A short shaft couples a hydraulic motor to a slurry impeller. Datum: the impeller's back face, z toward the motor.

- Impeller: 20 mm bore, hub from z -29 to 0; key 6 x 6 x 20 at z -24 to -4; held from below by an M8 x 20 bolt and a 3 mm washer.
- Face seal: grips a 25 mm shaft from z 0 to 25, wet with sandy water.
- Bearings: the inner ring of a 30205 (25 mm) ends at z 59.25; a 6007 (35 mm) lies at z 99 to 113.
- Motor shaft: 20 mm with a 6 mm key, reaching down to z 88. The motor's pilot begins at z 120.5.
- 34 N m at stall, up to 2,500 r/min; about 2 kN pulls toward the impeller.
- 60 a year.

Sandy water reaches the shaft at the seal, so it is turned from 420 stainless, which needs no coating there.

The impeller sits on a 20 mm end against the step to 25. The end stops 0.5 mm inside the hub, so the bolt clamps the hub and not the shaft. At the key seat, with the M8 thread inside, I count only the 13 mm circle that clears the seat, with an 8 mm hole: 34 N m gives about 92 MPa in shear, which the steel bears.

Above the tapered bearing a 32 mm collar passes the pull into its inner ring. The shaft then thickens to 40 mm, which gives the upper bearing its shoulder, and ends as a 35 mm seat at z 116, clear of the pilot.

The motor's shaft plugs straight into a 20 mm socket, so no coupling is needed. It engages over 28 mm, and the bore runs 6 mm deeper. As drawn, its keyway can be neither broached nor slotted: the socket is blind, and the keyway reaches 12.8 mm from the axis but the bore below it only 10, so the tool would run into solid metal at z 88. Before the shaft is made, those last 6 mm, z 82 to 88, must be turned out to 27 mm across, so that a slotting tool runs out into the groove and drops its chips there; that leaves a wall of 6.5 mm.

The model, in FreeCAD:

```python
"""Pump shaft. Here the impeller's back face, the brief's datum, lies at z = 57."""

import FreeCAD as App
import Part
from FreeCAD import Vector
from math import radians, tan

COARSE = {3: 0.5, 4: 0.7, 5: 0.8, 6: 1, 8: 1.25, 10: 1.5, 12: 1.75, 16: 2}
KEYS = {20: (6, 3.5, 2.8), 25: (8, 4, 3.3), 28: (5, 3.7, 1.6), 38: (10, 5, 3.3)}  # DIN 6885 by shaft: width, depth in shaft and in hub
B30205 = (25, 52, 16.25)
B6007 = (35, 62, 14)
TIGHT = 0.006
IMPELLER_THREAD = 20
LINER_T = 8
VANE_H = 40
SHROUD_T = 8
IMPELLER_HUB = (28, 60)
HOUSING_TOP = 185
PUMP_BEARINGS = (100, 156)


def half_section(points):
    """The section of a round piece through (r, z) or (r, z, chamfer), to be revolved about z."""
    out = []
    for before, here, after in zip([points[-1], *points], points, [*points[1:], points[0]]):
        p = Vector(here[0], 0, here[1])
        if len(here) > 2:
            out += [p + (Vector(q[0], 0, q[1]) - p).normalize() * here[2] for q in (before, after)]
        else:
            out.append(p)
    return Part.Face(Part.makePolygon([*out, out[0]]))


def turned(points):
    return half_section(points).revolve(Vector(0, 0, 0), Vector(0, 0, 1), 360)


def tap_drill(d):
    return round((d - COARSE[d]) * 20) / 20 if d < 14 else round((d - COARSE[d]) * 4) / 4


def tapped(d, depth):
    """A blind tapped hole from z = 0 down, with the drilled end under the thread."""
    core, end = tap_drill(d) / 2, depth + 2 * COARSE[d]
    return turned([(0, 0), (d / 2, 0), (d / 2, -depth), (core, -depth), (core, -end), (0, -end - core / tan(radians(70)))])


def key_seat(shaft, z0, z1):
    """The seat of a parallel key on the +x side of a shaft along z."""
    width, depth, hub_depth = KEYS[shaft]
    x, r = shaft / 2 - depth, width / 2
    a, b = Vector(x, -r, z0 + r), Vector(x, r, z0 + r)
    c, d = Vector(x, r, z1 - r), Vector(x, -r, z1 - r)
    slot = Part.Wire([
        Part.Arc(a, Vector(x, 0, z0), b).toShape(),
        Part.LineSegment(b, c).toShape(),
        Part.Arc(c, Vector(x, 0, z1), d).toShape(),
        Part.LineSegment(d, a).toShape(),
    ])
    return Part.Face(slot).extrude(Vector(depth + hub_depth - 0.3, 0, 0))


def keyway(shaft, z0, z1):
    """The keyway on the +x side of a hub's bore."""
    width, _, depth = KEYS[shaft]
    return Part.makeBox(shaft / 2 + depth, width, z1 - z0, Vector(0, -width / 2, z0))


CHIP_ROOM = 6
IMPELLER_Z = LINER_T + 1  # the vanes' gap over the liner
IMPELLER_BACK = IMPELLER_Z + VANE_H + SHROUD_T
IMPELLER_KEY = (IMPELLER_BACK - 24, IMPELLER_BACK - 4)
SHAFT_COLLAR = PUMP_BEARINGS[0] + B30205[2]
SHAFT_TOP = HOUSING_TOP - 12
SHAFT_KEYWAY = 28

low, socket_floor = IMPELLER_HUB[0] + 0.5, SHAFT_TOP - SHAFT_KEYWAY - CHIP_ROOM
p = turned([(0, low), (9.99, low, 1), (9.99, IMPELLER_BACK), (B30205[0] / 2 + TIGHT, IMPELLER_BACK, 1), (B30205[0] / 2 + TIGHT, SHAFT_COLLAR), (16, SHAFT_COLLAR), (16, SHAFT_COLLAR + 5), (20, SHAFT_COLLAR + 5),
            (20, PUMP_BEARINGS[1]), (B6007[0] / 2 + TIGHT, PUMP_BEARINGS[1]), (B6007[0] / 2 + TIGHT, SHAFT_TOP, 1), (10, SHAFT_TOP, 1), (10, socket_floor), (0, socket_floor)])
p = p.cut(keyway(20, SHAFT_TOP - SHAFT_KEYWAY, SHAFT_TOP))
p = p.cut(key_seat(20, *IMPELLER_KEY))
flipped = App.Placement(Vector(0, 0, low), App.Rotation(Vector(1, 0, 0), 180))
p = p.cut(tapped(8, IMPELLER_THREAD).transformed(flipped.toMatrix()))

result = p
Part.show(result)
```
